Customers lift the whole gripper off our palletizing robot and put it back without setting it up again. The plate between robot and gripper makes that possible. Its weight comes off the payload.

Datum: the robot's flange axis. Above is the flange: rim 160 mm h8, six M10 threads on a 125 mm circle, the first at 30°, and a 10 mm dowel at (62.5, 0).

Below are the gripper's two aluminium blocks, 230 x 40 mm, along x at y = ±150 mm. Each has M10 threads at x = ±95. The block at y = -150 has 8 mm dowels at x = ±77, whose spacing may be 0.05 mm out.

An 8 mm setting pin comes down at (-68, -58). The load is 1,770 N, with a turning peak of 410 N m. Quantity: 150 a year.

The plate spans both blocks, so it is 230 x 340. I cut it from 15 mm 6061-T6 by plasma, then mill and drill it.

A recess 4 deep fits round the flange's rim and centres the plate, and the 10 mm dowel clocks it. That leaves a floor of 11 under the flange. Half the load, 885 N, acts 87 beyond the outermost flange screws, which is 77 N m. Over a width of 230 the floor sees about 17 MPa.

Two round holes for the gripper's dowels would jam if their spacing were 0.05 out. So one is reamed to 8, and the other is a slot 8.04 wide and 10.04 long that points at the first. It lets the spacing vary by 1 either way, yet still holds the angle. The holes are drilled in a jig, and the setting pin's hole lies outside the recess.

CAD program (CadQuery, mm):

```python
"""Mount plate."""

import cadquery as cq

ZERO_PIN = 8  # each axis is mastered with a pin through two reamed holes, one in either link
FIT, LARGE_FIT = 0.04, 0.12  # play of a sliding seat, and the larger one of a spigot that screws draw home; here the slot is wider than its dowel by the first, and the recess wider than 160 by their difference
DOWEL_FREE = 1
TOOL_D = 160
TOOL_CIRCLE = 125
MOUNT_LONG, MOUNT_THICK, MOUNT_SEAT, MOUNT_BOLT = 230, 15, 4, 95
FRAME_DOWEL = 77
BEAM_WIDE = 40
BEAM_Y = 150
CLEAR = {3: 3.4, 4: 4.5, 5: 5.5, 6: 6.6, 8: 9, 10: 11, 12: 13.5, 16: 17.5, 20: 22}

FRAME_WIDE = 2 * BEAM_Y + BEAM_WIDE

TOOL_ZERO = (-68, -58)  # the pin goes on into the mount plate when the gripper lies along the arm
TOOL_DOWEL = (TOOL_CIRCLE / 2, 0)
GRIPPER_DOWELS = [(-FRAME_DOWEL, -BEAM_Y), (FRAME_DOWEL, -BEAM_Y)]
MOUNT_DOWEL = 8
MOUNT_RECESS = TOOL_D + LARGE_FIT - FIT  # F7, as the standard fixes the rim

plate = (
    cq.Workplane("XY")
    .box(MOUNT_LONG, FRAME_WIDE, MOUNT_THICK, centered=(True, True, False))
    .edges("|Z")
    .fillet(6)
)

# recess with its chamfered rim
plate = (
    plate.faces(">Z")
    .workplane(origin=(0, 0, 0))
    .hole(MOUNT_RECESS, MOUNT_SEAT)
    .faces(">Z")
    .edges(cq.selectors.RadiusNthSelector(-1))
    .chamfer(0.5)
)

# clearance holes for the gripper and tool bolts, then the reamed holes
plate = (
    plate.faces(">Z")
    .workplane(origin=(0, 0, 0))
    .rarray(2 * MOUNT_BOLT, 2 * BEAM_Y, 2, 2)
    .hole(CLEAR[10])
    .polarArray(TOOL_CIRCLE / 2, 30, 360, 6)
    .hole(CLEAR[10])
    .pushPoints([TOOL_DOWEL])
    .hole(10)
    .pushPoints([GRIPPER_DOWELS[0]])
    .hole(MOUNT_DOWEL)
    .pushPoints([TOOL_ZERO])
    .hole(ZERO_PIN)
)

# The slot points along x, at the other dowel that locates the piece, so its dowel only clocks it.
slot_wide = MOUNT_DOWEL + FIT
plate = (
    plate.faces(">Z")
    .workplane(origin=(0, 0, 0))
    .pushPoints([GRIPPER_DOWELS[1]])
    .slot2D(2 * DOWEL_FREE + slot_wide, slot_wide)
    .cutThruAll()
)

result = plate
```
